For the slow range of a change gearbox we need the gear on the countershaft that drives an 81-tooth wheel, module 3, 20 degrees, on a parallel shaft 150 mm away. The countershaft is 30.02 mm across, beginning at a 33 mm shoulder, and has a seat for an 8 x 7 x 18 key whose middle lies 10 mm from that shoulder. In mesh, the wheel covers 0 to 20 mm from the shoulder; to disengage, it slides 44 mm further along, always at standstill. The gear passes 51 N m at 416 rpm, and twice that at starting. It runs in an oil bath, and 40 are built each year.

The centre distance leaves 2 x 150 / 3 - 81 = 19 teeth, just above the 17 at which a standard hob begins to undercut.

The tooth force is 51 / 0.0285 = 1.8 kN. The face is 20 mm wide, the same as the wheel's, but the rounded tooth ends of both leave 16 mm of full flank in mesh. Over these, root bending is about 120 N/mm². Contact decides the steel: about 740 N/mm² in steady running and 1040 at starting, too much for a plain carbon steel left soft, but not for hardened teeth. So the gear is hobbed from 16MnCr5 and case-hardened, and its 30 mm bore is ground afterwards to remove the distortion.

The keyway leaves about 6 mm of metal under the tooth roots, two modules, so the gear can be a separate piece on a keyed shaft. It needs no hub. The outer edges have a 1 mm chamfer, which only bevels the tips of the teeth. It gives the sliding wheel no lead: at standstill the wheel's teeth would stop against flat tooth ends unless they happened to stand within the backlash, 0.5 mm out of a pitch of 9.4 mm. So before hardening, the tooth ends on one side are cut from both flanks to a roof, 2 mm deep at the tooth's foot, with its ridge rounded to 1 mm so that it doesn't chip. The gear must be fitted with these ends away from the shoulder. The wheel's designer is asked to round the wheel's ends that meet them in the same way, 2 mm deep, because a flat end can still stop on a ridge. Where ridge meets ridge almost exactly, the teeth can still stop; a slight turn of either shaft then lets them in.

CAD program (build123d, mm):

```python
"""Low pinion."""

from math import acos, atan2, cos, degrees, hypot, pi, radians, sin, tan
from build123d import *

GEAR_MODULE = 3
GEAR_FACE = 20
BACKLASH = 0.08
LOW = (19, 81, 30)
TOOTH_ROOF = [(-3, -2.2), (0, 0, 1), (3, -2.2), (3, 1), (-3, 1)]  # cut off each tooth's end: across the tooth, and from the end face
ROOF_SPAN = (25, 33)  # from the axis; the wheel's tips reach in to 25.5
ADD = Mode.ADD
CUT = Mode.SUBTRACT
UP = (0, 0, 1)
RIGHT = (1, 0, 0)
FORE = (0, -1, 0)
AFT = (0, 1, 0)


def front(x, y, z):
    """A frame on a face that looks to the front: z out of the face, y up. Likewise right."""
    return Location(Plane((x, y, z), RIGHT, FORE))


def right(x, y, z):
    return Location(Plane((x, y, z), AFT, RIGHT))


def lift(z):
    return Pos(0, 0, z)


def spin(angle):
    return Location((0, 0, 0), UP, angle)


def polar(r, angle):
    return r * cos(radians(angle)), r * sin(radians(angle))


def across(size):
    return -size / 2, size / 2


FLOOR = Location()
KEYS = {20: (6, 6, 3.5), 24: (8, 7, 4), 25: (8, 7, 4), 28: (8, 7, 4), 30: (8, 7, 4), 35: (10, 8, 5), 40: (12, 8, 5), 50: (14, 9, 5.5), 60: (18, 11, 7), 90: (25, 14, 9), 110: (28, 16, 10)}  # DIN 6885


def rounded_path(points, radii, closed):
    """Lines through the points, with an arc of the given radius at each corner."""
    stations = []
    for k, (p, r) in enumerate(zip(points, radii)):
        if not r:
            stations.append([p])
            continue
        a, b = (points[k - 1] - p).normalized(), (points[(k + 1) % len(points)] - p).normalized()
        half = acos(a.dot(b)) / 2
        stations.append([p + a * (r / tan(half)), p + (a + b).normalized() * (r / sin(half) - r), p + b * (r / tan(half))])
    edges = []
    for k, here in enumerate(stations):
        after = stations[(k + 1) % len(stations)][0]
        if len(here) == 3:
            edges.append(Edge.make_three_point_arc(*here))
        if (closed or k < len(stations) - 1) and (after - here[-1]).length > 1e-6:
            edges.append(Edge.make_line(here[-1], after))
    return Wire(edges)


def outline(corners):
    """A face from corners (u, v) or (u, v, radius)."""
    return Face(rounded_path([Vector(*c[:2]) for c in corners], [c[2] if len(c) > 2 else 0 for c in corners], True))


def oblong(us, vs, r=0):
    return [(us[0], vs[0], r), (us[1], vs[0], r), (us[1], vs[1], r), (us[0], vs[1], r)]


def prism(axis, section, span, mode=ADD, at=FLOOR):
    """Extrudes a section along x (drawn in y, z), y (drawn in x, z) or z (drawn in x, y)."""
    face = outline(section) if isinstance(section, list) else section
    frame = at * {"x": right(span[0], 0, 0), "y": front(0, span[1], 0), "z": lift(span[0])}[axis]
    extrude(face.moved(frame), span[1] - span[0], dir=Plane(frame).z_dir, mode=mode)


def block(xs, ys, zs, mode=ADD, r=0, at=FLOOR):
    prism("z", oblong(sorted(xs), sorted(ys), r), zs, mode, at)


def disc(d, zs, mode=ADD, at=FLOOR):
    """A cylinder along z of the frame, or of each frame in a list."""
    add([Solid.make_cylinder(d / 2, zs[1] - zs[0], Plane(frame * lift(zs[0]))) for frame in (at if isinstance(at, list) else [at])], mode=mode)


def turned(profile, mode=ADD, at=FLOOR, arc=360):
    """Revolves a section (r, z) about z; a part of a turn lies evenly about x."""
    revolve(outline(profile).moved(at * spin(-(arc % 360) / 2) * front(0, 0, 0)), Axis(at.position, Plane(at).z_dir), arc, mode=mode)


def chamfered(profile, c):
    """An anticlockwise section (r, z) with a chamfer on each outer corner that has room for it."""
    points, corners = [Vector(p) for p in profile], []
    for before, p, after in zip(points[-1:] + points, points, points[1:] + points[:1]):
        a, b = before - p, after - p
        outer = p.X > 0 and a.cross(b).Z < 0 and min(a.length, b.length) > 2 * c
        corners += [p + v.normalized() * c for v in (a, b)] if outer else [p]
    return [(p.X, p.Y) for p in corners]


def stepped(start, steps, bore=0, mode=ADD, at=FLOOR, edge=0):
    """A turned body from z = start through steps (diameter, z at its end), with chamfers of edge."""
    profile, z = [(bore / 2, start)], start
    for d, end in steps:
        profile += [(d / 2, z), (d / 2, end)]
        z = end
    profile.append((bore / 2, z))
    turned(chamfered(profile, edge) if edge else profile, mode, at)


def keyed_bore(d, zs, play=0):
    width, height, depth = KEYS[d]
    disc(d, zs, CUT)
    block((0, d / 2 - depth + height + 0.3), across(width + play), zs, CUT)


def gear_outline(module, teeth, phase=0, backlash=BACKLASH, addendum=1):
    """Involute teeth of 20 degrees with the root fillets that a hob leaves, one of them centred at the angle phase; backlash in modules."""
    pitch, slope, step, nose = module * teeth / 2, tan(radians(20)), 360 / teeth, 0.2 * module
    base, root, tip = pitch * cos(radians(20)), pitch - 1.25 * module, pitch + addendum * module
    corner = module * (pi / 2 + backlash) / 2 - (pitch - root) * slope - nose * tan(radians(35))

    def flank(r):
        roll = acos(min(base / r, 1))
        return r, degrees((pi / 2 - backlash) / teeth + slope - radians(20) - tan(roll) + roll)

    def fillet_at(lean):
        rolled, (down, aside) = (pitch - root - nose) * tan(radians(lean)), polar(nose, lean)
        return hypot(root + nose - down, rolled + aside), step / 2 - degrees(atan2(rolled + aside, root + nose - down) + (corner - rolled) / pitch)

    foot, land, gap, leans = fillet_at(70)[0], flank(tip)[1], fillet_at(0)[1], (0, 35, 55, 64) if teeth < 25 else (0, 48)
    points = [*map(fillet_at, leans), *(flank(foot + (tip - foot) * k / len(leans)) for k in range(len(leans) + 1))]
    curves = [points[k:k + 3] for k in range(0, len(points) - 1, 2)]
    tooth = [*([(r, side * a) for r, a in curve] for curve in curves for side in (-1, 1)), [(tip, a) for a in (-land, 0, land)], [(root, a) for a in (gap, step / 2, step - gap)]]
    return Face(Wire([Edge.make_three_point_arc(*(polar(r, phase + step * k + a) for r, a in arc)) for k in range(teeth) for arc in tooth]))


def cut_teeth(module, teeth, span, phase=0):
    """Cuts the gaps into a turned blank."""
    prism("z", Face(Wire.make_circle(module * (teeth / 2 + 2)), [gear_outline(module, teeth, phase, addendum=1.1).outer_wire()]), span, CUT)


teeth = LOW[0]
driver = True
bore = 30
before = ()
after = ()
slides = False

start = before[-1][1] if before else 0
with BuildPart() as p:
    stepped(0, [*before, (GEAR_MODULE * (teeth + 2), start + GEAR_FACE), *after], bore, edge=1)
    cut_teeth(GEAR_MODULE, teeth, (start, start + GEAR_FACE), 90 if driver else 180 / teeth - 90)
    for k in range(teeth):  # leads the sliding wheel in, from the side away from the shoulder
        prism("x", TOOTH_ROOF, ROOF_SPAN, CUT, spin(90 + 360 * k / teeth) * lift(start + GEAR_FACE))
    if slides or not after:
        keyed_bore(bore, (0, 100), 0.06 * slides)

result = p.part
```
